- Small plug-on board with one bump switch. It also guides a sliding bumper and stops it at both ends of its 1 mm travel.
- Datum: the middle of three M2 bolts in the seam with the main board, at 5 mm pitch. Pegs of 1.3 mm stand 3 mm ahead of them.
- Switch: 4 long, 5 wide and 1.5 high, hung by side tabs, its front 11.2 mm ahead. The plunger has 1.6 mm of travel, closes the switch at 0.8 and is already 0.3 in at rest; from there it must not be pushed in beyond 1.3 mm.
- The bumper's pusher, 8.8 wide, rests 12.5 mm ahead.
- A sleeve on the bumper slides round the board, 15.6 wide inside at its narrowest. The front ends of its side walls are 11.9 mm ahead at rest, open to 9.4 mm either side, with a 0.5 mm chamfer on their inner edges. Its front wall, within ±6 mm, comes back to 12.7.
- A bump may put all 35 N on one board.
- 20,000 a year.

If the board itself stops the bumper, the switch never takes the blow. Its front edge lies 11.5 mm ahead, on both sides of the switch, so the pusher meets it after exactly 1 mm with 0.3 mm left before the switch's body. The contact is about 3.5 mm long in all, and 35 N gives 6 to 7 MPa, which 1.6 mm FR4 ignores.

The switch sinks into a notch 5.3 mm wide, with its tabs on the board's top, which brings the plunger level with the pusher.

For the other end of the travel, two ears widen the board from 15.2 to 18.4 mm. Their rear edges stand at 11.9, where the sleeve's walls come to rest. Between the ears the board steps back to 12.6, just clear of the sleeve's front wall. All of this is one routed outline with 0.6 mm inside corners. The 2.2 mm bolt holes are cut in half by the seam.

CAD program (OpenSCAD, mm):

```openscad
// Switch board.
//
// Ahead is -x, and z = 0 is the board's underside. The constants for places along x count from the robot's motor shafts,
// where the datum lies at FRONT_X; only PEG_X counts from the datum, which is the finished board's origin.

$fn = 96;

LEFT = -1;
RIGHT = 1;
SIDES = [LEFT, RIGHT];
PCB_T = 1.6;
ROUTER_R = 0.6;
FRONT_X = -24.7;
PORT_PITCH = 5;
SEAM = 0.05;
PORT_PINS = [-PORT_PITCH, 0, PORT_PITCH];
BOLT_HOLE = 2.2;
PEG_X = 3;
PEG_HOLE = 1.5;
BITE_D = 0.6;
BITE_PITCH = 1.1;
SLEEVE_FRONT = -39.5;
WINDOW_X = -36.6;
WINDOW_Y = 6;
SLEEVE_WALL = 1.1;
BUMP_TRAVEL = 1;
PUSHER_HALF = 4.4;
PUSHER_X = -37.2;
MODULE_HALF = 7.6;
EAR_HALF = 9.2;
EAR_X = -39.2;
BUMP_SWITCH = [4, 5, 1.5];
BUMP_SPARE = 0.3;
BUMP_STOP_X = PUSHER_X + BUMP_TRAVEL;
BUMP_SWITCH_X = BUMP_STOP_X + BUMP_SPARE;

module disc(diameter, places) {
    for (p = places)
        translate(p) circle(d = diameter);
}

// An outline from its half at +y.
function both_sides(half) =
    concat(half, [for (i = [len(half) - 1 : -1 : 0]) [half[i][0], -half[i][1]]]);

// A board's outline, with the router's radius in its inside corners.
module routed(points) {
    offset(r = -ROUTER_R) offset(delta = ROUTER_R) polygon(points);
}

// A module's outline; its origin is the middle bolt of its port.
module module_outline(half, bites) {
    difference() {
        routed(both_sides(half));
        disc(BITE_D, bites);
        disc(BOLT_HOLE, [for (dy = PORT_PINS) [0, dy]]);
    }
}

// Two ears stand in the sleeve's windows, and the switch lies in a notch between them.
module switch_outline() {
    pocket = BUMP_SWITCH[1] / 2 + 0.15;
    step = SLEEVE_FRONT + SLEEVE_WALL + BUMP_TRAVEL + 0.1;
    half = [
        [FRONT_X - SEAM, MODULE_HALF],
        [WINDOW_X, MODULE_HALF],
        [WINDOW_X, EAR_HALF],
        [EAR_X, EAR_HALF],
        [EAR_X, WINDOW_Y + 0.3],
        [step, WINDOW_Y + 0.3],
        [BUMP_STOP_X, PUSHER_HALF + 0.8],
        [BUMP_STOP_X, pocket],
        [BUMP_SWITCH_X + BUMP_SWITCH[0] + 0.5, pocket]
    ];
    ear_y = (EAR_HALF + WINDOW_Y + 0.3) / 2;
    module_outline(
        [for (p = half) [p[0] - FRONT_X, p[1]]],
        [for (side = SIDES, k = SIDES) [EAR_X - FRONT_X, side * ear_y + k * BITE_PITCH / 2]]
    );
}

linear_extrude(PCB_T)
    difference() {
        switch_outline();
        disc(PEG_HOLE, [for (dy = PORT_PINS) [-PEG_X, dy]]);
    }
```
